Please design the planet gear for the output stage of a powered knee brace. Four of them run between a 24-tooth sun and a fixed 80-tooth ring, both module 0.8 with 20 degree pressure angle; the ring is 8 mm wide. The planets stand 20.8 mm from the axis.

Each planet turns on two flanged ball bearings, 8 x 16 x 5 mm, one entered from each face. Their flanges are 18 mm across and 1.1 mm thick and lie outside the gear. Bearings and gear together have 10.3 mm between the carrier's land and the pin's head, and need 0.1 mm of end play.

Peak output is 27.5 N m in either direction; allow 30% for uneven sharing. The gears run in grease in a closed case. We need 20 a year.

The tooth count follows from the neighbours: (80 - 24) / 2 = 28. The width follows from the pin: 10.3 less two flanges and 0.1 of play leaves 8 mm, the same as the ring. The bearings' bodies take 3.9 mm each, so they do not meet inside.

At peak each mesh carries 27.5 / 0.0208 / 8 = 165 N, or 215 N with uneven sharing. Over 8 mm of module 0.8 that is roughly 100 MPa at the tooth root. A planet's teeth are bent both ways, by sun and ring in turn, so I use 16MnCr5, hobbed, case-hardened and ground.

The bore is 15.988 mm, a light press on the bearings, chamfered 0.3 mm at both ends to start them square. It leaves 2.2 mm of steel under the tooth roots. The teeth are 0.05 mm thin at the pitch circle for backlash. There is no hub or web, so the teeth can be cut straight through.

The part in CadQuery (millimetres):

```python
"""Planet gear of the second stage, the output stage."""

from math import acos, cos, degrees, pi, radians, sin, tan
import cadquery as cq

LEAD_IN = 0.3
SECOND_BEARING = (8, 16, 5)
SEAT_GRIP = 0.012  # N6; a steel seat closes a small bearing's usual clearance, so the planets' bearings have the wide one, MC5
PRESSURE_ANGLE = 20
BACKLASH = 0.05
SECOND_M = 0.8
SECOND_PLANET = 28
SECOND_W = 8


def polar(r, angle):
    return r * cos(radians(angle)), r * sin(radians(angle))


def tooth_flank(module, teeth):
    """(radius, half angle) along one involute flank, root to tip."""
    pitch = module * teeth / 2
    base = pitch * cos(radians(PRESSURE_ANGLE))
    root, tip = pitch - 1.25 * module, pitch + module
    involute = lambda r: tan(acos(base / r)) - acos(base / r)
    half = (pi * module / 2 - BACKLASH) / 2 / pitch + involute(pitch)
    start = max(root, base)
    flank = [(r, degrees(half - involute(r))) for r in (start + (tip - start) * share for share in (0, 0.2, 0.55, 1))]
    return root, flank


def gear_outline(module, teeth):
    """A tooth lies on +x."""
    root, flank = tooth_flank(module, teeth)
    step, (foot, wide), (tip, narrow) = 360 / teeth, flank[0], flank[-1]
    outline = cq.Workplane("XY").moveTo(*polar(root if foot > root else foot, -wide))
    for k in range(teeth):
        middle = k * step
        rising = [polar(r, middle - a) for r, a in flank]
        falling = [polar(r, middle + a) for r, a in reversed(flank)]
        if foot > root:
            outline = outline.lineTo(*rising[0])
        outline = (
            outline.spline(rising[1:], includeCurrent=True)
            .threePointArc(polar(tip, middle), falling[0])
            .spline(falling[1:], includeCurrent=True)
        )
        if foot > root:
            outline = outline.lineTo(*polar(root, middle + wide))
        outline = outline.threePointArc(polar(root, middle + step / 2), polar(root, middle + step - wide))
    return outline.close()


result = (
    gear_outline(SECOND_M, SECOND_PLANET)
    .extrude(SECOND_W)
    .faces(">Z")
    .workplane(origin=(0, 0, 0))
    .hole(SECOND_BEARING[1] - SEAT_GRIP)
    .edges(cq.selectors.RadiusNthSelector(0))
    .chamfer(LEAD_IN)
)
```
